This is the barrel and frame of a compact air cylinder, 5,000 a year. Positions run rearward from its front face.

- Piston: 63 mm bore, unoiled; the seal sweeps 24 to 78 mm.
- Front cover: 64.8 mm rim, 30° cone from 7.5 mm, O-ring at 10 to 12 mm. A JIS B 2804 size 65 ring, front face at 3.5 mm, holds it against 10.1 kN.
- Rear cover: 64.9 mm rim, same cone ending at 92.4 mm, O-ring at 88 to 90 mm. A lip 66.2 mm across, at 92.5 to 94 mm, holds it against 9.8 kN.
- Air enters at 13.5 to 16.5 mm and 84 to 87 mm, from two Rc1/4 ports on one side; fittings enter 11 mm.
- Mounting: M8 bolts through or M10 screws into either end, 60 mm square.
- T-type switches on every long side: groove 5.2 mm mouth, 6.4 mm inside, 5 mm deep.
- Proof pressure 1.6 MPa.
- Room: 85 x 95 x 105 mm.

Switch grooves on every side and a constant section call for an extrusion. I use 6063-T6, 77 mm square and sawn to 96 mm, then honed and hard anodised for the unoiled seal.

The plain side has 7 mm of metal over the bore, less than a port thread needs. A rib 7 mm high makes up the depth and leaves a 0.9 mm floor, pierced by a 3 mm airway. The rib takes the middle of the top, so the two top grooves sit beside it on lands leaning 24°.

Both ends open to 65 mm, and a 30° cone leads each O-ring into the bore. The snap ring groove is 68 mm across. The rear groove is 67 mm, which leaves 0.4 mm beyond the lip.

Each bolt hole is 8.6 mm, with a 14 x 9 mm counterbore at both ends to sink the M8 head. Below each counterbore lies 18 mm of M10 thread.

The model, in CadQuery:

```python
"""Body."""

from math import cos, radians, sin, tan
import cadquery as cq

BORE = 63
EDGE = 0.3  # broken edges
LEAD_ANGLE = 30  # cones that lead a seal in
LEAD = 1 / tan(radians(LEAD_ANGLE))  # their length for each mm of radius
SIDE = 77
LENGTH = 96
BEVEL = 4
RIB_WIDTH, RIB_HEIGHT = 22.5, 7
LAND_ANGLE, LAND_RADIUS = 24, 41.5  # the leaning faces beside the rib
LAND_EDGE = 22  # where a land ends, from the middle
DIE_RADIUS = 0.4  # on every corner
SLOT_MOUTH, SLOT_WIDTH, SLOT_DEPTH, SLOT_LIP = 5.2, 6.4, 5, 1
SLOT_PITCH = 24.5
BOLT_PITCH = 60
BOLT_HOLE = 8.6
SINK_D = 14
SINK_DEPTH = 9
MOUNT_THREAD = 10
MOUNT_DEPTH = 18
PORT_THREAD = 13.157
PORT_MOUTH = 14.5
PORT_THREAD_DEPTH = 11  # the deepest that a fitting enters; the standard's 9.4 of full thread and the tap's lead lie within it
PORT_DRILL, PORT_DEPTH = 11.2, 13.1
PORTS_AT = (15, LENGTH - 11)
AIRWAY_D = 3
AIRWAYS_AT = (PORTS_AT[0], LENGTH - 10.5)  # clear of all seals
SEAT_D = 65
RING_AT = 3.5
RING_GROOVE_D, RING_GROOVE_WIDTH = 68, 2.7
CONE_AT = 7.6  # the rod cover's seat
REAR_RECESS = 2
SWAGE_D, SWAGE_WIDTH = 67, 1.5
HALF = SIDE / 2
RIB_TOP = HALF + RIB_HEIGHT


def turned(line):
    """Revolves a closed line of (diameter, z) about z."""
    return cq.Workplane("XZ").polyline([(d / 2, z) for d, z in line]).close().revolve(360, (0, 0), (0, 1))


def groove(root, over, start, width):
    """The section of a square groove between two diameters."""
    return [(root, start), (over, start), (over, start + width), (root, start + width)]


def section_corners():
    """The corners of the extruded section, clockwise from the rib."""

    def slot(angle, face, offset=0):
        """A switch groove in the face that looks `angle` degrees clockwise from the top."""
        wall = [(SLOT_MOUTH / 2, face), (SLOT_MOUTH / 2, face - SLOT_LIP), (SLOT_WIDTH / 2, face - SLOT_LIP - (SLOT_WIDTH - SLOT_MOUTH) / 2), (SLOT_WIDTH / 2, face - SLOT_DEPTH)]
        both = [(offset - across, out) for across, out in wall] + [(offset + across, out) for across, out in reversed(wall)]
        c, s = cos(radians(angle)), sin(radians(angle))
        return [(across * c + out * s, out * c - across * s) for across, out in both]

    def on_land(x):
        return x, (LAND_RADIUS - x * sin(radians(LAND_ANGLE))) / cos(radians(LAND_ANGLE))

    valley = on_land(LAND_EDGE)
    half = [
        (RIB_WIDTH / 2, RIB_TOP), on_land(RIB_WIDTH / 2), *slot(LAND_ANGLE, LAND_RADIUS), valley,
        (LAND_EDGE + HALF - valley[1], HALF), (HALF - BEVEL, HALF), (HALF, HALF - BEVEL),
        *slot(90, HALF, -SLOT_PITCH / 2), *slot(90, HALF, SLOT_PITCH / 2),
        (HALF, BEVEL - HALF), (HALF - BEVEL, -HALF), *slot(180, HALF, -SLOT_PITCH / 2),
    ]
    return half + [(-x, y) for x, y in reversed(half)]


def make_section():
    """The outside of the extrusion, with the die's corner radii."""
    corners = section_corners()[::-1]
    return cq.Sketch().polygon([*corners, corners[0]]).vertices().fillet(DIE_RADIUS)


CONE_LENGTH = (SEAT_D - BORE) / 2 * LEAD
SWAGE_AT = LENGTH - REAR_RECESS - SWAGE_WIDTH
FRONT_SEAT = [(SEAT_D + 2 * EDGE, 0), (SEAT_D, EDGE), (SEAT_D, CONE_AT), (BORE, CONE_AT + CONE_LENGTH)]
REAR_SEAT = [(BORE, SWAGE_AT - CONE_LENGTH), (SEAT_D, SWAGE_AT), (SEAT_D, LENGTH - EDGE), (SEAT_D + 2 * EDGE, LENGTH)]

body = cq.Workplane("XY").placeSketch(make_section()).extrude(LENGTH)

# Bore, cover seats and their grooves
body = (
    body.cut(turned([(0, 0), *FRONT_SEAT, *REAR_SEAT, (0, LENGTH)]))
    .cut(turned(groove(BORE, RING_GROOVE_D, RING_AT, RING_GROOVE_WIDTH)))
    .cut(turned(groove(BORE, SWAGE_D, SWAGE_AT, SWAGE_WIDTH)))
)

# Mounting holes, alike at both ends
for end in ("<Z", ">Z"):
    body = (
        body.faces(end).workplane(origin=(0, 0, 0))
        .rarray(BOLT_PITCH, BOLT_PITCH, 2, 2)
        .cskHole(SINK_D, SINK_D + 2 * EDGE, 90, SINK_DEPTH)
        .faces(end).workplane(offset=-SINK_DEPTH, origin=(0, 0, 0))
        .rarray(BOLT_PITCH, BOLT_PITCH, 2, 2)
        .cskHole(MOUNT_THREAD, MOUNT_THREAD + 2 * EDGE, 90, MOUNT_DEPTH)
    )
body = (
    body.faces(">Z").workplane(origin=(0, 0, 0))
    .rarray(BOLT_PITCH, BOLT_PITCH, 2, 2)
    .hole(BOLT_HOLE)
)

# Ports and the airways from their floors into the bore
rib = cq.Workplane("ZX", origin=(0, RIB_TOP, 0))
ports = [(at, 0) for at in PORTS_AT]
result = (
    body.copyWorkplane(rib)
    .pushPoints(ports)
    .cskHole(PORT_THREAD, PORT_MOUTH, 90, PORT_THREAD_DEPTH)
    .copyWorkplane(rib)
    .pushPoints(ports)
    .hole(PORT_DRILL, PORT_DEPTH)
    .copyWorkplane(rib)
    .pushPoints([(at, 0) for at in AIRWAYS_AT])
    .hole(AIRWAY_D, RIB_TOP)
)
```
